- Job: clamps the tank's sealing ring up against the case of an ultrasonic cleaner, and joins the case's two halves.
- Datum: bench level, case centre, y rearward; ovals about centres at y −11 and 14.
- Sealing ring: underside at z 82.4 when free, pressed at radius 66.6 mm; wants 0.5 mm of squeeze all round.
- Tank wall: up to 63.1 mm radius, passes through and must not be touched.
- Upper shell: six boss mouths at z 75.5, 2.4 mm pilots, at (±48, 71.2), (±48, −68.2) and (±74.7, 1.5).
- Lower shell: four towers end at z 62, at x ±31.5, y −71.5 and 74.5; 2.9 mm screws come up through them, 7 mm past their ends.
- Earth lead, 2.3 mm, passes at the rear and must keep clear of the towers.
- A leaning hand sends about 110 N down from bosses to towers.
- Near live parts; 60,000 a year.

An even squeeze needs a ring that is stiff between its screws, the longest span being about 93 mm along the rim. The section is therefore a T on its side: a 2.5 mm flange runs outward from a wall that forms a rim above and a skirt below, 19 mm deep in all. Flame-retardant ABS suits the live parts nearby, and the shape moulds in two halves with a flat parting under the flange.

The ears seat on the bosses, so the screws can't over-squeeze the seal. The rim stands at z 83.1, which is 0.7 mm into the seal: 0.5 mm wanted and 0.2 mm for the bow between screws. Two ribs brace each ear.

Four posts reach down to z 62 and pass the 110 N to the towers, under 30 N each if shared evenly. A slotted hook at the rear holds the earth lead. ABS creeps, so some squeeze will fade over the years.

The part in CadQuery (millimetres):

```python
"""Tank carrier."""

import math
import cadquery as cq

WALL, DRAFT = 2.5, 1
BATH_Y, STRAIGHT = 1.5, 25
WELL_R = 65.5
WELL_WALL = 2.2
LEDGE = 90
SEAL_T = 2.4
SEAL_SQUEEZE = 0.5
BEAD_R = WELL_R + WELL_WALL / 2  # a bead under the well and the carrier's rim press the seal here
FLANGE = LEDGE - WELL_WALL - SEAL_T
TANK_T = 0.61
ENDS = [cq.Location((0, BATH_Y, 0), (0, 0, 1), turn) * cq.Location((0, STRAIGHT / 2, 0)) for turn in (0, 180)]
CARRIER_Z, CARRIER_SKIRT, CARRIER_R, EAR_R, HOOK_R = 73, 64, 72, 74.7, 74.5
EAR_Z = CARRIER_Z + WALL
CARRIER_BOW = 0.2  # its rim stands so much higher, for what it gives between the screws
EARS = [end * cq.Location((0, 0, 0), (0, 0, 1), a) * cq.Location((EAR_R, 0, 0)) for end in ENDS for a in (50, 130)]
EARS += [cq.Location((0, BATH_Y, 0), (0, 0, 1), a) * cq.Location((EAR_R, 0, 0)) for a in (0, 180)]  # and one in the middle of each long side
POSTS, POST_Z = [(x, BATH_Y + y) for x in (-31.5, 31.5) for y in (-73, 73)], 62  # screw posts
BOSS_D, PILOT, CLEAR = 6.4, 2.4, 3.3  # for 2.9 thread-forming screws


def lean(height, angle=DRAFT):
    return height * math.tan(math.radians(angle))


def oval(section):
    """Carries a section, drawn as radius and height in the XZ plane, round the bath."""
    start = cq.Workplane("XZ", origin=(0, BATH_Y + STRAIGHT / 2, 0)).placeSketch(section)
    bend = start.revolve(180, (0, 0, 0), (0, 1, 0))
    side = start.extrude(STRAIGHT)
    ring = bend.union(side)
    return ring.union(ring.rotate((0, BATH_Y, 0), (0, BATH_Y, 1), 180))


def block(x, y, z, size, height, taper=DRAFT):
    """A drafted block that stands on x, y, z."""
    return cq.Workplane("XY", origin=(x, y, z)).rect(*size).extrude(height, taper=taper)


def cones(bottom, top):
    """A cone at each screw post, from its foot up to the carrier."""
    cone = cq.Solid.makeCone(bottom, top, CARRIER_Z - POST_Z)
    return (
        cq.Workplane("XY", origin=(0, 0, POST_Z))
        .pushPoints(POSTS)
        .eachpoint(lambda loc: cone.moved(loc), True)
    )


top, half = FLANGE - TANK_T - SEAL_T + SEAL_SQUEEZE + CARRIER_BOW, WALL / 2
points = [
    (BEAD_R - half, CARRIER_Z),
    (BEAD_R - half + 0.2, CARRIER_SKIRT),
    (BEAD_R + half - 0.2, CARRIER_SKIRT),
    (BEAD_R + half, CARRIER_Z),
    (CARRIER_R, CARRIER_Z),
    (CARRIER_R, EAR_Z),
    (BEAD_R + half, EAR_Z),
    (BEAD_R + half - 0.2, top),
    (BEAD_R - half + 0.2, top),
]
section = (
    cq.Sketch()
    .polygon(points + points[:1])
    .vertices(cq.selectors.NearestToPointSelector((BEAD_R + half, EAR_Z, 0)))
    .fillet(0.8)
    .reset()
    .vertices(">Y")
    .fillet(0.9)
    .reset()
)

carrier = (
    oval(section)
    .union(cones(BOSS_D / 2 - 0.2, BOSS_D / 2))
    .cut(cones(PILOT / 2, PILOT / 2 - lean(CARRIER_Z - POST_Z, 0.6)))
)

ear = (
    cq.Workplane("XY", origin=(-2, 0, CARRIER_Z))
    .rect(11, 14)
    .extrude(WALL)
    .edges("|Z")
    .fillet(1.5)
    .cut(cq.Workplane("XY", origin=(0, 0, CARRIER_Z)).circle(CLEAR / 2).extrude(WALL))
)
for y in (-5, 5):
    ear = ear.union(block(-3, y, EAR_Z, (10, 1.8), 6))
for place in EARS:
    carrier = carrier.union(cq.Workplane(obj=ear.val().moved(place)))

# a hook that keeps the earth lead from the screw towers
hook_plane = cq.Workplane("XY", origin=(0, BATH_Y + STRAIGHT / 2 + HOOK_R, CARRIER_Z))
hook = (
    hook_plane.rect(8, 7)
    .extrude(WALL)
    .edges("|Z")
    .fillet(1)
    .cut(hook_plane.circle(1.25).extrude(WALL, combine=False))
    .cut(hook_plane.center(0, 2).rect(1.8, 4).extrude(WALL, combine=False))
)

result = carrier.union(hook)
```
